A thickness gauge lowers a spring-loaded probe onto a tablet lying on a flat track. Design the tip that touches the tablet.

- Datum: track surface. With the gauge raised, the end of the probe's plunger is 30 mm above it; the gauge then travels down 26 mm.
- The plunger's end is 4.5 mm in diameter, with an M3 thread 7 mm deep.
- The tip passes down through a wheel pocket 28 mm wide. The wheel's top is 23 mm above the track, and the raised tip must clear it.
- At the bottom of its travel the tip must press on the empty track, where the gauge is zeroed.
- Tablets are 3 to 25 mm across, flat or domed, and not always perfectly centred.
- Force is about 2 N, many thousands of times a year, in abrasive dust.
- Quantity: 60 a year.

Height comes first. To clear the wheel the tip must reach less than 7 mm below the plunger; to touch the track, more than 4 mm. I choose 5 mm. That leaves 2 mm above the wheel when raised and 1 mm of spring travel on the empty track.

A domed tablet is read correctly only if its highest point lies under the sole. A flat sole 16 mm across allows the crown to be up to 8 mm off centre, and still leaves 6 mm on each side in the pocket.

The foot is turned from 420 stainless in one piece with its M3 stud, 6 mm long. The disc is 4 mm thick at its edge and rises slightly to a 5 mm neck, which seats on the plunger's end. The dust is abrasive. Even wear drops out when the gauge is zeroed on the track, but a hollow worn by the tablets' crowns goes straight into the reading, so the sole is hardened and then ground flat.

The part in CadQuery (millimetres):

```python
"""Feeler foot, stud up; z = 0 is its sole, which is 25 mm above the track when the gauge is raised."""

import math
import cadquery as cq

PITCH = {2: 0.4, 2.5: 0.45, 3: 0.5, 4: 0.7, 5: 0.8, 6: 1, 8: 1.25}


def stud_end(d, shoulder, length):
    """The half section of a threaded end, from its relief at the shoulder to its chamfered tip; a negative length points down."""
    way, root = math.copysign(1, length), d / 2 - 0.7 * PITCH[d]
    relief, tip = shoulder + way * (1.5 if d < 6 else 2), shoulder + length
    return [(root, shoulder), (root, relief), (d / 2, relief), (d / 2, tip - way * 0.6), (d / 2 - 0.6, tip), (0, tip)]


foot = (
    cq.Workplane("XZ")
    .polyline([(0, 0), (8, 0), (8, 4), (2.5, 4.5), (2.5, 5), *stud_end(3, 5, 6)])
    .close()
    .revolve(360, (0, 0, 0), (0, 1, 0))
)

result = foot
```
